- Half of a quick joint that lets a vacuum gauge come off its chamber without opening a copper seal. Two stand face to face, one on each side.
- Datum: the sealing face of the 304L flange that carries it. This is 12.7 mm thick, with a 24 hole and, in its back, a socket 28.3 across and 6.7 deep.
- Six M6 bolts on a 58.7 circle go in from the stub's side, before the joint is closed. Their heads reach 18.3 from the datum, and their corners come within 23.6 of the axis.
- The joint is KF25 to ISO 2861: a centring ring 26 across enters each side by 2 and holds the faces 3.9 apart. A clamp 16 wide grips both with 15° flanks.
- Load: 20 N, at most 174 from the stub's fixed end.
- High vacuum. 80 a year.

One end is fixed by the KF25 standard, the other by the socket, and the length between them is the choice.

The KF face stands 40 mm from the datum, which makes the stub 34 long. The clamp then starts 34 from the datum, 15.6 beyond the bolt heads. The rim is 40 across, so the heads pass it with 3.6 mm to spare.

The rim is 3 thick with a 15° back, which the clamp's flanks draw toward its partner. A recess 26.2 across and 2.5 deep centres the ring with 0.2 of play, and its floor stays 0.5 clear of the ring's end.

The tube is 28 x 2, and its 24 bore continues the flange's hole. At its fixed end the gauge's weight gives 20 x 174/992 = 3.5 MPa, so strength isn't in question.

Face, recess, taper and tube are all round, so the stub is turned in one piece from 304L bar and welded to its flange.

The part in FreeCAD (millimetres):

```python
"""KF stub. z = 0 is its KF face and the tube runs toward -z; the datum, the carrying flange's sealing face, is at z = -40."""

import FreeCAD as App
import Part
from FreeCAD import Vector
from math import radians, tan

REDUCER_TUBE = 28
REDUCER_WALL = 2
WELD_LIP = 6
KF_OD = 40
KF_RIM = 3
KF_TAPER = 15
KF_RECESS = 26.2
KF_DEPTH = 2.5
ADAPTER_L = 40


def turned(points):
    """A solid of revolution about z, from a closed outline of (radius, z)."""
    outline = [Vector(r, 0, z) for r, z in points]
    face = Part.Face(Part.makePolygon(outline + outline[:1]))
    return face.revolve(Vector(0, 0, 0), Vector(0, 0, 1), 360)


def kf_back(radius):
    """A KF flange's thickness at this radius."""
    return KF_RIM + (KF_OD / 2 - radius) * tan(radians(KF_TAPER))


tube, bore, end = REDUCER_TUBE / 2, REDUCER_TUBE / 2 - REDUCER_WALL, WELD_LIP - ADAPTER_L

result = turned([(KF_RECESS / 2, 0), (KF_OD / 2, 0), (KF_OD / 2, -KF_RIM), (tube, -kf_back(tube)), (tube, end),
                 (bore, end), (bore, -KF_DEPTH), (KF_RECESS / 2, -KF_DEPTH)])
Part.show(result)
```
